A small servo turns the robot's head, and it needs a mount above the deck. Use the middle of the servo's case as datum, y rearward.

The case is 12.2 wide and 22.5 long and passes down through the mount. Its ears, 32 long overall, rest on top, with 2.2 mm holes at y ±13.9 for M2 screws and nuts. Four hexagon posts, 4.7 across flats and tapped M3, hold the mount 12 mm above the deck; they stand at x ±13, y ±9.25. The servo's foot reaches 15.9 mm below its ears and may dip no more than 1.5 mm into the deck's window.

The controller board begins at y 20.3, and its plugs need what room they can get. The servo stalls at 0.15 N m. Pupils should see how the head is carried. 3,000 a year.

The height settles the thickness: on 12 mm posts, a 3 mm plate leaves the servo's foot 0.9 mm inside the deck's window. The plate is laser-cut from blue acrylic, which needs no finishing, and the open posts leave the servo in view.

The window is 12.5 × 22.8 mm, 0.15 clear on each side, so the case drops in but can't twist far. When the servo stalls, its two ear screws share 0.15 N m over 27.8 mm, about 5 N each.

The outline is 32 × 35 mm with 3 mm corners. That supports the full length of the ears and covers the posts, yet ends 2.8 mm before the controller board. The thinnest places are 1.4 mm, between each ear hole and the window and beside the post holes. Acrylic cracks there if the screws are forced, so they should only be nipped up, and without thread-locker, which crazes it.

CAD program (CadQuery, mm):

```python
"""Servo plate."""

import cadquery as cq

M3_CLEAR = 3.2
M2_CLEAR = 2.2
ACRYLIC = 3
SERVO_L = 22.5
SERVO_W = 12.2
EAR_HOLES = 27.8
SERVO_PLAY = 0.3
PLATE_W, PLATE_L, PLATE_R = 32, 35, 3
POST_X = 26
POST_Y = 18.5

# window for a 9 g servo
window = (
    cq.Workplane("XY")
    .rect(SERVO_W + SERVO_PLAY, SERVO_L + SERVO_PLAY)
    .extrude(ACRYLIC)
    .edges("|Z")
    .fillet(0.5)
)

plate = (
    cq.Workplane("XY")
    .rect(PLATE_W, PLATE_L)
    .extrude(ACRYLIC)
    .edges("|Z")
    .fillet(PLATE_R)
    .cut(window)
)

posts = (
    cq.Workplane("XY")
    .rarray(POST_X, POST_Y, 2, 2)
    .circle(M3_CLEAR / 2)
    .extrude(ACRYLIC)
)
ears = (
    cq.Workplane("XY")
    .pushPoints([(0, -EAR_HOLES / 2), (0, EAR_HOLES / 2)])
    .circle(M2_CLEAR / 2)
    .extrude(ACRYLIC)
)

result = plate.cut(posts).cut(ears)
```
